One ring closes each end of a servo motor's rotor. It holds the end of a thin steel sleeve that covers the magnets, and gives the balancing operator places for putty.

Measure from the rotor core's end face. The ring is pressed onto a steel shaft seat 31.00 mm in diameter, up against that face, and has at least 4 mm of seat length, the last 1 mm of it chamfered. At the front end a shoulder of the shaft, 31.96 mm in diameter and level with that face, stops the ring. The sleeve's bore is 51.5 mm; it runs 2.5 mm past the core and is glued on, so it needs a film and an easy start. The core is 43.2 mm across, with magnets round it that end 0.25 mm short of the face. Their field must not be short-circuited.

It turns at up to 6000 rpm, and must stay tight at 110 °C. Putty thrown outward must be held. We need 40,000 a year.

Steel would lead the magnets' flux round their ends, so the ring is aluminium, 6061-T6, turned from tube.

The bore is 30.94 mm, 0.06 mm tight. Aluminium outgrows the steel by 31 x 11.6e-6 x 90 = 0.03 mm at 110 °C, and half of the grip remains.

The outside is 51.4 mm, 0.05 mm a side less than the sleeve's bore. The press fit swells it by about 0.04 mm across, so about 0.03 mm a side is left for glue: a thin film, and the sleeve still slides on. At 3 mm thick it fits the seat and reaches 0.5 mm past the sleeve's end. Chamfers of 0.4 mm lead the ring onto the shaft and the sleeve onto the ring.

Ten 4 mm holes on a 20.5 mm radius take the putty. Their outer walls hold it against being flung out. Ten places let the operator correct within 18 degrees of any direction.

The model, in CadQuery:

```python
"""Balance ring. Pressed on from its own end of the shaft, one to the shoulder and one onto the core; it leads the sleeve on, and its holes take the balancing putty."""

import cadquery as cq

POLES = 10
SLEEVE_D, SLEEVE_WALL = 52, 0.25  # its bore passes the crowns with 0.15 a side, which glue fills
RING_T, RING_SEAT_D, RING_FIT, RING_PLAY = 3, 31, 0.06, 0.1
RING_HOLE_D, RING_HOLE_R = 4, 20.5
RING_D = SLEEVE_D - 2 * SLEEVE_WALL - RING_PLAY
RING_BORE = RING_SEAT_D - RING_FIT

ring = (
    cq.Workplane("XY")
    .circle(RING_D / 2)
    .circle(RING_BORE / 2)
    .extrude(RING_T)
    .edges("%CIRCLE")
    .chamfer(0.4)
    .faces(">Z")
    .workplane()
    .polarArray(RING_HOLE_R, 0, 360, POLES)
    .hole(RING_HOLE_D)
)

result = ring
```
